Design the joint piece between the roll shaft and the roll reducer. The reducer has to slide on and off along the axis, and the aluminium forearm's growth moves it by a few tenths of a millimetre in service.

Datum is the shaft's front end. The shaft is hollow, 45 mm outside and 35 inside, with a seat for a 5 x 5 x 12 key centred 10 mm back. The reducer's input has a socket that reaches from 3 mm ahead of the datum to 24 behind it. Its hub is 80 mm outside and runs in a lip seal; leave it at least 5 mm of wall. The reducer's maker will cut the socket to match your piece.

It carries 17 N m, 46 at peak, at 2,040 rpm, in grease. We need 300 a year.

Involute teeth slide, centre themselves and can be cut on an ordinary hob, so the piece is a small gear used as a spline. Module 1.5 with 42 teeth is 66 mm over the tips. That leaves 7 mm of wall in the reducer's 80 mm hub. Inside, 4.3 mm remain between the keyway and the tooth roots.

At peak the teeth share 46 / 0.0315 = 1,460 N. Wear from sliding matters more than strength, so the piece is 16MnCr5, case-hardened and then ground on flanks and bore.

It is 20 mm long and ends flush with the shaft, so it lies wholly inside the socket with room at both ends. The bore is 0.04 mm under the shaft's size. It goes on warm, and the shrink fit carries the torque with the key behind it.

The model, in CadQuery:

```python
"""Roll spline. z runs forward along the shaft from the piece's rear end; the brief's datum, the shaft's front end, is at z = 20."""

import math
import cadquery as cq

HUB_FIT = 0.04  # interference of a keyed hub, which goes on at 140 C or less
KEY = (5, 5, 2.5)
BACKLASH = 0.06

module, teeth, shaft, width = 1.5, 42, 45, 20
bore_chamfer = 0.5


def polar(radius, angle):
    return radius * math.cos(math.radians(angle)), radius * math.sin(math.radians(angle))


def half_tooth(radius):
    """Half the angle that a 20 degree involute tooth spans at this radius."""
    pitch, pressure = module * teeth / 2, math.radians(20)
    at = math.acos(min(1, pitch * math.cos(pressure) / radius))
    return math.degrees((math.pi * module / 2 - BACKLASH) / (2 * pitch) + math.tan(pressure) - pressure - math.tan(at) + at)


root = module * (teeth / 2 - 1.25)
tip = module * (teeth + 2) / 2
tight = (shaft - HUB_FIT) / 2
keyway_top = shaft / 2 + KEY[1] - KEY[2] + 0.3

# Blank with a chamfered bore
blank = (
    cq.Workplane("XZ")
    .polyline([
        (tight + bore_chamfer, 0),
        (tip, 0),
        (tip, width),
        (tight + bore_chamfer, width),
        (tight, width - bore_chamfer),
        (tight, bore_chamfer),
    ])
    .close()
    .revolve(360, (0, 0, 0), (0, 1, 0))
)

# The hub's keyway (DIN 6885) on the +x side
keyway = cq.Workplane("XY").box(keyway_top, KEY[0], width, centered=(False, True, False))

# Tooth gaps
step = 360 / teeth
side = [(r, half_tooth(r)) for r in (root, 0.55 * root + 0.45 * tip, tip + 0.3)]
rising = [polar(r, step - a) for r, a in side]
falling = [polar(r, a) for r, a in side]
gap = (
    cq.Workplane("XY")
    .moveTo(*falling[0])
    .threePointArc(falling[1], falling[2])
    .lineTo(*rising[2])
    .threePointArc(rising[1], rising[0])
    .close()
    .extrude(width)
    .val()
)
gaps = cq.Workplane("XY").polarArray(0, 0, 360, teeth).eachpoint(lambda loc: gap.moved(loc))

result = blank.cut(keyway).cut(gaps)
```
